Left half of the gear housing that rocks a toy dog's legs. x aft, y up, z outward from the joint, mm.

- Right half: 2.3 screws at (18.3, 88), (18.3, 114.7), (77.9, 82.5), (77.9, 114.7).
- Gear room: x 15.8–80.4, y 80–117.2, z to 7.
- Crank hub: 9 across, at (38, 98); 280 N briefly.
- Gear pins: 2 across, to z 9, at (58.1, 95.2), (72.2, 95.2); the first one's gear has a gate stub at radius 5.5, facing the wall.
- Motor: 23.8 × 26.9, front x 82, axis y 105.9, z 0; end bosses 6.15 and 10; two tags at the rear, 7.5 above and below the axis, 2.4 × 1.2 at the root.
- Leg shafts: 5 hexagon, at (−2, 95), (95, 85), carried until their hubs are fitted; the front one's lever starts at z 9, the rear one's is on the right half's side.
- Torso bores: 5.2, at (26, 83), (66, 84), from z 8.7.
- Board: underside y 121, screw at x 31, z 11.5.
- Two switches, outside: 2 mm holes 14.7 below and aft of the crank, 6.5 apart.
- Lead socket: x 103–107.8, y 82.05–87.95, mouth z 19.

100,000 yearly.

One moulding has to hold every axis of the drive in line, so gears, motor, leg shafts, switches and board all take their places from it. ABS with 1.6 mm walls is stiff enough and takes self-tapping screws. The joint contains the motor's axis and lies square to the crank's, so both seats open along the draw.

The crank hub runs in a 9.22 mm bore. A load of 280 N on 9 × 1.6 mm is 19 MPa, acceptable only as a brief overload. The pins stand in blind holes, with bosses outside that lengthen their grip. The motor is held by its two end bosses in half-round saddles; its tags, in notches of the rear wall, keep it from turning.

Webs carry two round cradles of 6.4 mm bore, in which the leg shafts lie loosely until the hubs centre them. Two 5 mm pegs locate the case in the torso, and 1.95 mm pegs place each switch. The lead socket has a drafted seat with a slot for its wires. Two posts carry the board; one has the screw's pilot hole, which a side slide forms.

The model, in build123d:

```python
"""Posture case left."""

import math
from build123d import *

DRAFT = 1
CEMENT = 0.04                               # bond line
LEAD_IN = 0.6                               # on the cradles' bores
SMALL, LARGE = 2.3, 2.6                     # self-tapping screws
PILOT = {SMALL: 1.8, LARGE: 2.05}
SCREW_HEAD = {SMALL: 4.4, LARGE: 4.9}
SHOULDER, HIP = (-2, 95), (95, 85)          # x, y
CASE_PEGS = [(26, 83), (66, 84)]
CASE_PEG_D = 5
PINION = 10
SHIFT = 0.4
PIN_D = 2
WORM_M = 0.6
WORM_D = 7
WORM_TEETH = 24
IDLER_TEETH, OUTPUT_M, OUTPUT_TEETH = 36, 0.8, 40               # 345.6 : 1
IDLER_GATE_R = 5.5
GATE_GROOVE = (1.8, 0.4)                    # wide and deep: where a stub passes a wall of its case, it runs in a groove


def centres(module, teeth):
    """Centre distance of a wheel and its pinion."""
    return module * ((teeth + PINION) / 2 + SHIFT)


def polar(at, radius, degrees):
    return at[0] + radius * math.cos(math.radians(degrees)), at[1] + radius * math.sin(math.radians(degrees))


MOTOR_BOSSES = ((6.15, 1.7), (10, 2.3))     # FA-130 and RE-260: the bearing's boss and the end cap's, across and long
CRANK_AT = (38, 98)
IDLER_AT = polar(CRANK_AT, centres(OUTPUT_M, OUTPUT_TEETH), -8)
WORM_WHEEL_AT = polar(IDLER_AT, centres(WORM_M, IDLER_TEETH), 0)
WORM_Y = WORM_WHEEL_AT[1] + (WORM_D + WORM_M * WORM_TEETH) / 2
MOTOR_260, MOTOR_260_X = (23.8, 26.9), 82   # RE-260 size
CASE_X, CASE_Y, CASE_Z, CASE_WALL = (15.8, 80.4), (80, 117.2), 7, 1.6       # inside
CASE_SCREW_Z, CASE_SCREWS = 1.8, [(18.3, 88), (18.3, 114.7), (77.9, 82.5), (77.9, 114.7)]
OUTPUT_HUB_D = 9
WORM_WHEEL_T = 3.6
IDLER_Z = (-5, 3, 6.6)
ROCKER_HUB_Z = 9
CRADLE_D, CRADLE_WALL = 6.4, 1.5            # the cradles carry the cross shafts until the hubs are on
HIP_SOCKET_AT, HIP_SOCKET_Z = (103, 85), 19                     # its mouth faces outward
CAM_R = 7
CAM_SWITCHES = (270, 0)
BOARD_Y = 121
BOARD_POSTS, BOARD_POST_Z = (31, 65), 11.5
PH = (2, 1.95, 7.6, 4.8, 5, 6.25)


def tan(degrees):
    return math.tan(math.radians(degrees))


def post(at, d, z0, z1, draft=DRAFT):
    """A boss or a core pin: d across at z0, narrowing toward z1 (widening, with a negative draft)."""
    plane, h = Plane(origin=(*at, z0), x_dir=(1, 0, 0), z_dir=(0, 0, z1 - z0)), abs(z1 - z0)
    return Solid.make_cone(d / 2, d / 2 - h * tan(draft), h, plane) if draft else Solid.make_cylinder(d / 2, h, plane)


def hole(at, d, bottom, mouth):
    """A cored hole: d across at its bottom, widening toward its mouth."""
    return post(at, d, bottom, mouth, -DRAFT)


def block(x0, x1, y0, y1, z0, z1):
    return Solid.make_box(abs(x1 - x0), abs(y1 - y0), abs(z1 - z0), Plane((min(x0, x1), min(y0, y1), min(z0, z1))))


def corners(x0, x1, y0, y1):
    return [(x0, y0), (x1, y0), (x1, y1), (x0, y1)]


def inset(points, by):
    """A polygon with every side moved inward."""
    way = math.copysign(1, sum(a[0] * b[1] - a[1] * b[0] for a, b in zip(points, points[1:] + points[:1])))
    out = []
    for a, b, c in zip(points[-1:] + points, points, points[1:] + points[:1]):
        m, n = (Vector(p[1] - q[1], q[0] - p[0]).normalized() * way for p, q in ((a, b), (b, c)))
        out.append(tuple(Vector(b) + (m + n) * (by / (1 + m.dot(n))))[:2])
    return out


def outline(points, z=0, radius=0):
    face = Face(Wire.make_polygon([(*p, z) for p in points]))
    return (face.fillet_2d(radius, face.vertices()) if radius else face).outer_wire()


def prism(points, z0, z1, draft=DRAFT, radius=0):
    """A polygon with round corners, at its size at z0 and drafted toward z1."""
    return Solid.make_loft([outline(points, z0, radius), outline(inset(points, abs(z1 - z0) * tan(draft)), z1, radius)], ruled=True)


def profile(points):
    """Half the section of a round piece, from (radius, z)."""
    return Face(Wire.make_polygon([(0, r, z) for r, z in points]))


def turned(points, sweep=360):
    """A profile turned about Z; a part turn lies evenly about +X."""
    return Solid.revolve(profile(points), sweep, Axis.Z).rotate(Axis.Z, -90 - sweep / 2 if sweep < 360 else 0)


def funnel(at, d, mouth, way):
    """The lead-in of a bore that runs that way along Z from its mouth."""
    return post(at, d + 4 * LEAD_IN, mouth - way * LEAD_IN, mouth + 1.5 * way * LEAD_IN, 45)


def upright(x, y, lean=0):
    """The frame of an axis that points up, leaning aft."""
    return Plane(origin=(x, y, 0), x_dir=(*polar((0, 0), 1, -lean), 0), z_dir=(*polar((0, 0), 1, 90 - lean), 0)).location


BELOW = block(-300, 300, -300, 300, -100, 0)


def gate_groove(at, radius, face, way):
    """It is sunk that way along Z into the face that a gear runs on."""
    half, deep = GATE_GROOVE[0] / 2, GATE_GROOVE[1]
    mouth, floor = half + deep * tan(15), face + way * deep
    return Pos(at) * turned([(radius - mouth, face), (radius - half, floor), (radius + half, floor), (radius + mouth, face)])


def saddles(long):
    """The seats of a motor's two bosses in the end walls of its pocket."""
    (front, _), (rear, _) = MOTOR_BOSSES
    return post((0, 0), front + 0.1, 3, -2, 0) + post((0, 0), rear + 0.2, -2, -long - 4, 0)


MOTOR_260_FRAME = Plane(origin=(MOTOR_260_X, WORM_Y, 0), x_dir=(0, 1, 0), z_dir=(-1, 0, 0)).location
MICRO_TRAVEL = 2.5
MICRO_FACE, MICRO_HOLES = CAM_R + MICRO_TRAVEL + 0.2, [(5, -3.25), (5, 3.25)]


def micro_frame(turn):
    return Pos(*polar(CRANK_AT, MICRO_FACE, turn), CASE_Z + CASE_WALL) * Rot(0, 0, turn)


def case_body(wall):
    """Gear chamber and motor housing, wall outside their inner faces."""
    (x0, x1), (y0, y1), (d, long) = CASE_X, CASE_Y, MOTOR_260
    chamber = prism(corners(x0 - wall, x1 + wall, y0 - wall, y1 + wall), -0.5 - (CASE_WALL - wall), CASE_Z + wall, DRAFT, 2.5 + wall)
    housing = MOTOR_260_FRAME * Rot(0, 0, 180) * post((0, 0), d + 0.2 + 2 * wall, 9, -long - 9, 0)
    return [chamber, housing & prism(corners(MOTOR_260_X - 0.1 - wall, MOTOR_260_X + long + 0.1 + wall, 80, 130), -1, 20, 0.5)]


def case_notches():
    long = MOTOR_260[1]
    return [MOTOR_260_FRAME * saddles(long),
            *(prism(corners(MOTOR_260_X + long - 1, MOTOR_260_X + long + 5, WORM_Y + y - 1.3, WORM_Y + y + 1.3), -1, 0.8, 0)
              for y in (-7.5, 7.5))]


CRADLE_END = ROCKER_HUB_Z - 0.2


def case_brackets():
    """A cradle for each cross shaft and the holder of a hip socket, each on its webs."""
    (fx, fy), (rx, ry), (sx, sy), side = SHOULDER, HIP, HIP_SOCKET_AT, CRADLE_D / 2 + 0.4
    wide, high = PH[0] / 2 + PH[1], PH[3]
    webs = [*(corners(fx, CASE_X[0], fy + s - 0.7, fy + s + 0.7) for s in (-side, side)),
            *(corners(x - 0.7, x + 0.7, y, WORM_Y - 8) for x, y in ((rx - side, ry), (rx + side, ry), (sx + high / 2, sy + wide + 0.5)))]
    return [*(post(at, CRADLE_D + 2 * CRADLE_WALL, -0.5, CRADLE_END) for at in (SHOULDER, HIP)), *(prism(web, -0.5, CASE_Z, 0.5) for web in webs),
            prism(inset(corners(sx, sx + high, sy - wide, sy + wide), -1.4), -0.5, HIP_SOCKET_Z - 3, 0.5)]


def bracket_bores():
    """The cradles' bores; the hip socket's seat, and the slot into which its wires are laid."""
    (sx, sy), wide, (deep, high) = HIP_SOCKET_AT, PH[0] / 2 + PH[1], PH[2:4]
    return [*(post(at, CRADLE_D, CRADLE_END, -1, -0.5) + funnel(at, CRADLE_D, CRADLE_END, -1) for at in (SHOULDER, HIP)),
            prism(inset(corners(sx, sx + high, sy - wide, sy + wide), -CEMENT), HIP_SOCKET_Z - deep, HIP_SOCKET_Z, -DRAFT),
            prism(corners(sx + 0.6, sx + high + 3, sy - 1.8, sy + 1.8), -1, HIP_SOCKET_Z, -0.5)]


def board_pilot(left):
    return upright(BOARD_POSTS[not left], BOARD_Y) * post((0, -BOARD_POST_Z), PILOT[SMALL] + 0.05, 1, -7.2, 0.8)


left = True

face, pins = CASE_Z + CASE_WALL, (IDLER_AT, WORM_WHEEL_AT)
with BuildPart() as case:
    add(case_body(CASE_WALL) + case_brackets())
    add(case_body(0) + bracket_bores(), mode=Mode.SUBTRACT)
    add([post(at, CASE_PEG_D, face - 0.5, face + 3) for at in CASE_PEGS] + [post(at, 4.8, face - 0.5, face + 1.7) for at in pins])
    add([prism(corners(x - 2.2, x + 2.2, y, BOARD_Y + 1), z, BOARD_POST_Z + 2.3, 0.5) - block(0, 99, BOARD_Y, 130, -5, 20)
         for x in BOARD_POSTS for y, z in ((BOARD_Y - 8.5, face - 0.5), (CASE_Y[1] + 0.5, -0.5))])
    add([post(at, 5.6 if left else 7, 0, CASE_Z + 0.5, -DRAFT) for at in CASE_SCREWS])
    if left:
        add([micro_frame(turn) * post(at, 1.95, -0.5, 4.5, 0) for turn in CAM_SWITCHES for at in MICRO_HOLES])
        add([post(at, PILOT[SMALL] + 0.05, -1, CASE_Z + 0.3, 0.8) for at in CASE_SCREWS], mode=Mode.SUBTRACT)
        add(gate_groove(IDLER_AT, IDLER_GATE_R, CASE_Z, 1), mode=Mode.SUBTRACT)
    else:
        add([post(at, 4.8, z + 0.2, CASE_Z + 0.5, -1) for at, z in zip(pins, (-IDLER_Z[0], WORM_WHEEL_T / 2))])
        add([cut for at in CASE_SCREWS
             for cut in (post(at, SMALL + 0.3, -1, 6, 0), hole(at, SCREW_HEAD[SMALL] + 0.3, CASE_SCREW_Z, 15))], mode=Mode.SUBTRACT)
    add([BELOW, post(CRANK_AT, OUTPUT_HUB_D + 0.22, 0, 15, 0), *case_notches(), *(hole(at, PIN_D + 0.04, 9.1, 0) for at in pins)],
        mode=Mode.SUBTRACT)
    add(board_pilot(left), mode=Mode.SUBTRACT)
    if not left:
        mirror(about=Plane.XY, mode=Mode.REPLACE)

result = case.part
```
